One pin stops the turntable of a prosthetic leg from turning in walking, and the wearer must feel no play. It slides radially; datum is the turntable's axis. In the turning head it runs in a 5 mm bore that opens at 20 mm radius. In the fixed body it enters a brass guide whose bore narrows from 4.98 mm at 20.2 mm radius to 4.66 mm at 22.5 mm. When locked, its tip lies at 23.3 mm, and a spring of 4.7 mm outside diameter pushes from behind, from 11.3 mm. A plunger drives it back by about 3 mm; what is left of the tip in the guide must slip out as the head turns. Twist is 35 N m, which is 1.75 kN at the pin. The joint is greased. Allow for 3,000 a year.

1.75 kN on a 4.98 mm section is 90 MPa of mean shear, which is modest; wear on the sliding faces matters more. The pin is therefore 420 stainless steel, turned with stock, hardened to 50 HRC and ground. It is 12 mm long, so 8.7 mm stay in the head's bore when locked, enough to keep it from cocking. The ground body has 0.02 mm of play there. Over 2.3 mm the nose tapers from 4.98 to 4.66 mm and wedges into the guide, which takes up the play in the seat. Its half angle is 4°, less than the friction angle of about 6° for greased steel on brass, so twist does not drive it out. The last 0.8 mm is a blunt cone down to 2 mm across. If the plunger leaves a little of it in the guide, turning the head cams it in.

The part in OpenSCAD (millimetres):

```openscad
// Lock pin. The origin is the middle of its tip, 23.3 mm from the turntable's axis when locked; +Z points radially outward.

$fn = 96;

LOCK_L = 12;
LOCK_PIN_D = 4.98;
NOSE_D = 4.66;
NOSE_L = 2.3;
POINT_L = 0.8;

r = LOCK_PIN_D / 2;

rotate_extrude()
    polygon([
        [0, -LOCK_L],
        [r, -LOCK_L],
        [r, -POINT_L - NOSE_L],
        [NOSE_D / 2, -POINT_L],
        [1, 0],
        [0, 0]
    ]);
```
